This is the housing of a push screwdriver's mechanism, between nose and handle tube. Positions run back from its front face, heights up from the axis.

- Front: a nose screw, M15 x 1, 7 mm long.
- Two nuts, 13.9 mm across, turn between three 1.5 mm horseshoe stops centred at 8.5, 27.1 and 45.7, fitted from below.
- Two pawls, 11.4 wide, lie with their undersides 5.8 up. Their ears, 14.5 wide and 2.1 long, end 16 either side of 27.1.
- A selector plate, 31 long, slides 4.6 each way from 27.1 above them.
- A 12.6 mm washer and plug slide behind the rear stop.
- Rear: a tube, M16 x 1, ends at 49.1.
- A cover of 21 mm bore goes over everything, with an M2.5 screw on top at 57.6.
- Loads: 800 N sideways from a pawl; an estimated 7 kN jerk forward on the rear stop.
- 10,000 a year.

Everything round here shares one axis, so I turn the body from 11SMnPb30 bar, mill it and nickel it. At 20.8 mm it slides into the cover with 0.2 mm of play. The nuts run in a 14.1 bore.

The window is 11.6 wide, and its floor lies 5.8 above the axis. There it breaks into the nut bore over 8 mm, so the pawls reach the teeth and still rest on a 1.8 mm ledge on either side. Its walls take the 800 N. It is 41 long, which clears the selector plate's 40.2 of sweep. Cross notches 2.5 wide hold the ears.

The stops' slots are 1.6 wide and end at the axis, so the upper half stays whole beside the window. About 26 mm2 is left on each side: 7000 / 52 = 135 MPa on average. Bending adds to that, and the edges at the rear stop may yield.

Behind the tube's thread a plain 16.1 mouth guides the tube.

The part in FreeCAD (millimetres):

```python
"""Ratchet body."""

import FreeCAD as App
import Part
from FreeCAD import Vector

STROKE = 120
PLAY = 0.1
CHUCK_L = 36.5
NOSE_X = CHUCK_L + STROKE
NOSE_HEAD = 4
RING_W = 5.8
RING_X = NOSE_X + NOSE_HEAD
WAVE_GAP = 0.6
JOURNAL_L = RING_W + WAVE_GAP
NOSE_THREAD = 15
NOSE_THREAD_L = 7
PITCH = 1
RELIEF_W = 2
BODY_X, BODY_L, MID_X = RING_X + JOURNAL_L, 64.5, 194
COVER_BORE = 21
BODY_D = COVER_BORE - 2 * PLAY
NUT_L = 17
NUT_D = 14
STOP_SLOT = 1.6
STOP_PITCH = NUT_L + STOP_SLOT
WINDOW_L, WINDOW_W, WINDOW_R, PAWL_Z, NOTCH_W = 41, 11.6, 2.6, 5.8, 2.5
PIVOT_AT = 16
EAR_L = 2.1
NOTCH_AT = PIVOT_AT - (EAR_L + PLAY) / 2
SCREW_X = 224.5
SCREW_D = 2.5
TUBE_D = 16
TUBE_BORE = 13
TUBE_X = 216
TUBE_SEAT, BODY_RELIEF_D, BODY_THREAD_L = TUBE_X - BODY_X, TUBE_D + 2 * PLAY, 6.5  # the floor, its relief, and how far the thread reaches from it

# Carries nuts, stops and pawls under the cover
mid, step = MID_X - BODY_X, MID_X - BODY_X + STOP_PITCH + STOP_SLOT / 2
# The socket's mouth guides the tube, and the thread lies ahead of it
mouth, relief = TUBE_SEAT + BODY_THREAD_L, TUBE_SEAT + RELIEF_W
socket = [
    (BODY_L, (TUBE_D + PLAY) / 2 + 0.3),
    (BODY_L - 0.3, (TUBE_D + PLAY) / 2),
    (mouth, (TUBE_D + PLAY) / 2),
    (mouth, TUBE_D / 2),
    (relief, TUBE_D / 2),
    (relief, BODY_RELIEF_D / 2),
    (TUBE_SEAT, BODY_RELIEF_D / 2),
]
half_section = [
    (0, NOSE_THREAD / 2),
    (0, BODY_D / 2 - 0.3),
    (0.3, BODY_D / 2),
    (BODY_L - 0.5, BODY_D / 2),
    (BODY_L, BODY_D / 2 - 0.5),
    *socket,
    (TUBE_SEAT, TUBE_BORE / 2 + 0.4),
    (TUBE_SEAT - 0.4, TUBE_BORE / 2),
    (step, TUBE_BORE / 2),
    (step, (NUT_D + PLAY) / 2),
    (NOSE_THREAD_L + PITCH, (NUT_D + PLAY) / 2),
    (NOSE_THREAD_L + PITCH, NOSE_THREAD / 2),
]
outline = Part.makePolygon([Vector(x, r, 0) for x, r in half_section + half_section[:1]])
body = Part.Face(outline).revolve(Vector(0, 0, 0), Vector(1, 0, 0), 360)
# Turns the seam away from the edges of the slots
body.rotate(Vector(0, 0, 0), Vector(1, 0, 0), -45)

window = Part.makeBox(
    WINDOW_L, WINDOW_W, BODY_D, Vector(mid - WINDOW_L / 2, -WINDOW_W / 2, PAWL_Z)
)
window = window.makeFillet(
    WINDOW_R, [e for e in window.Edges if e.BoundBox.ZLength > BODY_D / 2]
)
notches = [
    Part.makeBox(NOTCH_W, BODY_D, BODY_D, Vector(x - NOTCH_W / 2, -BODY_D / 2, PAWL_Z))
    for x in (mid - NOTCH_AT, mid + NOTCH_AT)
]
stop_slots = [
    Part.makeBox(STOP_SLOT, 2 * BODY_D, BODY_D, Vector(x - STOP_SLOT / 2, -BODY_D, -BODY_D))
    for x in (mid - STOP_PITCH, mid, mid + STOP_PITCH)
]
screw_hole = Part.makeCylinder(SCREW_D / 2, BODY_D, Vector(SCREW_X - BODY_X, 0, 0))

result = body.cut(window.multiFuse(notches).removeSplitter())
for slot in stop_slots:
    result = result.cut(slot)
result = result.cut(screw_hole).removeSplitter()
Part.show(result)
```
